We need the pawl that pushes a pipette's rack downward, one to five teeth at each press. The origin is its 2 mm pivot pin, which is fixed across a slit 3.3 mm wide; the pawl swings in this slit.
- **Rack:** teeth 0.6 mm deep at 1 mm pitch, in glass-filled plastic. Tips lie 5.9 mm and roots 6.5 mm in front of the pin. The working edge must be 21 mm below the pin.
- **Folded:** the edge has to draw back to within 4 mm in front of the pin, where a sleeve wall holds it.
- **Return:** as it rises, the top edge of a notch in that wall must push it back in. The height available for this is 2.4 mm.
- **Spring:** presses on the back, 5.5 mm below the pin.

The load is 25 N on the tooth. It works dry, in a damp laboratory. 15,000 a year.

The edge decides the material. It touches 3 mm × 0.55 mm of tooth, and a worn edge would slip, so I use 420 stainless hardened to 48 HRC. Metal injection moulding gives the small profile directly, and one flat side lets the part stand still in sintering.

The nose reaches 6.45 mm in front of the pin, just short of the tooth root. The load therefore acts about 6.2 mm in front of the pivot and turns the pawl further into the tooth, so the spring only has to start the movement. Folding by about 7° brings the edge back to 3.9 mm.

Above the edge is a 0.2 mm land, then a ramp that ends 2.4 mm up; on the return the notch pushes on it and folds the pawl. The arm is about 1.9 mm thick at its thinnest, just above the nose, where the load gives some 50 MPa. The eye is 2.25 mm, free on the pin.

The part in build123d (millimetres):

```python
"""Pawl. About its pin, as it stands in a tooth."""

import math
from build123d import *

PAWL_RAMP = 2.4
PAWL_W = 3
PAWL_L = 21
PAWL_REACH = 6.45
PAWL_Y = -4.5
PAWL_FOLD = 6.85
PIN_D = 2
PAWL_EYE = 2.25
PAWL_BACK = -4.05

fold = math.radians(PAWL_FOLD)
back = [((PAWL_BACK - PAWL_Y + z * math.sin(fold)) / math.cos(fold), z) for z in (-PAWL_L, -2.8)]
with BuildPart() as pawl:
    with BuildSketch(Plane.YZ):
        with BuildLine():
            Polyline((-PIN_D, 0), (-3, -4), (-3.7, PAWL_RAMP - PAWL_L), (-PAWL_REACH, 0.2 - PAWL_L), (-PAWL_REACH, -PAWL_L), *back, (PIN_D, 0))
            ThreePointArc((PIN_D, 0), (0, PIN_D), (-PIN_D, 0))
        make_face()
        Circle(PAWL_EYE / 2, mode=Mode.SUBTRACT)
    extrude(amount=PAWL_W / 2, both=True)

result = pawl.part
```
